Water and dirt leave a pulsing rubber valve through this pipe, while suction travels back round its outside to the valve's chamber. Taking the pipe's inlet end as 0, the valve's collar has a 28.5 mm bore, grips the first 14.5 mm and has an inner bead 0.6 mm high at 6 mm. A retaining ring of 33.2 mm bore, slid on over the pipe's outlet end, squeezes the collar at 1 to 11 mm. A centring ring 6 mm high, with a hub of 28.7 mm bore, must be held at 40 to 46 mm; the outer pipe narrows to 31.2 mm bore at 90 mm and ends at 124 mm. At least 100 mm² must stay open between the pipes. It carries 1.2 l/s with 8 mm grit and pulses of about 17 N in chlorinated water; 60,000 a year.

The two neighbours settle the outside: 28.5 mm fits the collar and leaves a 1.35 mm gap in the outer pipe, or 127 mm² of passage. The pipe is 121 mm long and ends 3 mm inside the outer one, so the hose's suction reaches the gap.

The bore is 24.8 mm at the ends and 23.5 mm at the waist. The taper releases two cores that meet there, and the bore has no step to catch dirt. At 1.2 l/s the water runs at 1.2 / 0.434 = 2.8 m/s through the waist.

A groove 0.6 mm deep takes the collar's bead against the pulses, and the retaining ring keeps the bead in it. A flange 32 mm across passes through the retaining ring and stops the centring ring at 40 mm, and a low bead with a long ramp lets it snap on and holds it at 46 mm. PP resists chlorine, and an injection mould in two halves forms groove, flange and bead without further slides.

CAD program (CadQuery, mm):

```python
"""Inner pipe. Stations run along z; the inlet end, 0 in the brief, is at station 119."""

import cadquery as cq

INNER_R, INNER_START, INNER_WAIST, INNER_TOP, INNER_GROOVE, INNER_FLANGE = 14.25, 119, 180, 240, 125, 159
INNER_INSIDE = [(12.4, INNER_START), (11.75, INNER_WAIST), (12.4, INNER_TOP)]
SPRING_RING = (6, 4, [(15.3, 0), (19.3, 6.9), (20.7, 13.9), (20.1, 19.2)], 1.8)  # height, arms, an arm's middle line, its thickness


def wall(outside, inside):
    """The section of a tube between two profiles of (radius, station)."""
    return cq.Workplane("XZ").polyline(outside + inside[::-1]).close()


r, groove, flange, bead = INNER_R, INNER_GROOVE, INNER_FLANGE, INNER_FLANGE + SPRING_RING[0]
outside = [(r - 0.5, INNER_START), (r, INNER_START + 1), (r, groove - 1.6), (r - 0.6, groove - 1), (r - 0.6, groove + 1), (r, groove + 1.6),
           (r, flange - 2.4), (r + 1.8, flange - 2), (r + 1.8, flange - 0.2), (r, flange),
           (r, bead), (r + 0.6, bead + 0.3), (r + 0.6, bead + 0.8), (r, bead + 3), (r, INNER_TOP - 1), (r - 0.5, INNER_TOP)]
pipe = wall(outside, INNER_INSIDE).revolve(360, (0, 0, 0), (0, 1, 0))

result = pipe
```
